A suction pool cleaner stands on this part, which takes the rubbing on tile and concrete and keeps the round mouth above it from sucking itself fast. It turns freely on the foot's bottom flange, which is 113 mm across and 2 mm thick, thinning from above to 1.5 mm at its left and right sides, with its underside 14 mm above the floor. Above that flange is a groove 2.1 mm high with a root 106 mm across, and over the groove a second flange, 116 mm across, with its underside 18.1 mm above the floor; the mouth inside is about 101 mm across, with side flats 97 mm apart. A soft disc overhead leaves 20 mm of height out to a radius of 60 mm.

Water at 4 to 6 m³/h must get in under it from all round, with pebbles up to 10 mm. If the mouth blocks, suction can press down with about 300 N. The owner changes it by hand, without tools, in chlorinated water. We need 30,000 a year.

It must grip a flange, yet come off by hand, so I mould it in TPU, of a polyether grade, because a polyester one breaks down in water. An inner lip 109.2 mm across hooks 1.9 mm over the 113 mm flange and stretches about 3.5 % to pass it. The groove leaves 0.4 mm of radial room and at least 0.2 mm of height, so the ring turns with water as its lubricant.

Six steps, 12 mm high, carry it. Each is 24 mm long round the ring and 6.5 mm wide at its root. The gaps between them are about 31 mm wide, so a 10 mm pebble passes and the mouth cannot seal on a flat floor. Together the feet give about 700 mm², so 300 N presses them with only 0.4 MPa.

The ring is 118.4 mm across and its top stands at 17.9 mm, at least 0.2 mm under the upper flange and clear of the disc. The steps taper 3° to leave the mould, and the lip strips off the core.

The part in FreeCAD (millimetres):

```python
"""Wear ring."""

import math

import FreeCAD as App
import Part
from FreeCAD import Vector

GROOVE_R = 53
SOLE_FLANGE = (56.5, 14, 16)
WEAR_BORE_R, WEAR_R, WEAR_TOP = 48.5, SOLE_FLANGE[0] + 2.7, SOLE_FLANGE[2] + 1.9
STEPS, STEP_H, STEP_W, STEP_L = 6, 12, 6.5, 24  # the gaps between the steps pass a 10 mm pebble


def wear_ring_inside():
    """The groove that takes the flange of the foot, as (radius, z)."""
    r, low, high = SOLE_FLANGE
    return [(WEAR_BORE_R, low - 0.1), (r + 0.4, low - 0.05), (r + 0.4, high + 0.15), (GROOVE_R + 1.6, high + 0.3), (GROOVE_R + 1.6, high + 0.9), (GROOVE_R + 2.6, WEAR_TOP)]


def rounded_rectangle(width, length, radius, x, z):
    """A wire with rounded corners, centred on (x, 0) at height z."""
    a, b = width / 2, length / 2
    c, d = a - radius, b - radius
    k = radius * math.sqrt(0.5)

    def p(u, v):
        return Vector(x + u, v, z)

    return Part.Wire([
        Part.LineSegment(p(a, -d), p(a, d)).toShape(),
        Part.Arc(p(a, d), p(c + k, d + k), p(c, b)).toShape(),
        Part.LineSegment(p(c, b), p(-c, b)).toShape(),
        Part.Arc(p(-c, b), p(-c - k, d + k), p(-a, d)).toShape(),
        Part.LineSegment(p(-a, d), p(-a, -d)).toShape(),
        Part.Arc(p(-a, -d), p(-c - k, -d - k), p(-c, -b)).toShape(),
        Part.LineSegment(p(-c, -b), p(c, -b)).toShape(),
        Part.Arc(p(c, -b), p(c + k, -d - k), p(a, -d)).toShape(),
    ])


profile = [(WEAR_BORE_R + 0.1, STEP_H), (WEAR_R - 0.2, STEP_H), (WEAR_R, WEAR_TOP), *wear_ring_inside()[::-1]]
points = [Vector(r, 0, z) for r, z in profile]
ring = Part.Face(Part.makePolygon(points + points[:1])).revolve(Vector(0, 0, 0), Vector(0, 0, 1), 360)

# water comes in between the steps
step_r = (WEAR_BORE_R + WEAR_R) / 2 - 0.6
inset = STEP_H * math.tan(math.radians(3))
step = Part.makeLoft([
    rounded_rectangle(STEP_W - 2 * inset, STEP_L - 2 * inset, 2.5 - inset, step_r, 0),
    rounded_rectangle(STEP_W, STEP_L, 2.5, step_r, STEP_H),
], True, True)
steps = [step.rotated(Vector(0, 0, 0), Vector(0, 0, 1), i * 360 / STEPS) for i in range(STEPS)]

result = ring.multiFuse(steps).removeSplitter()
Part.show(result)
```
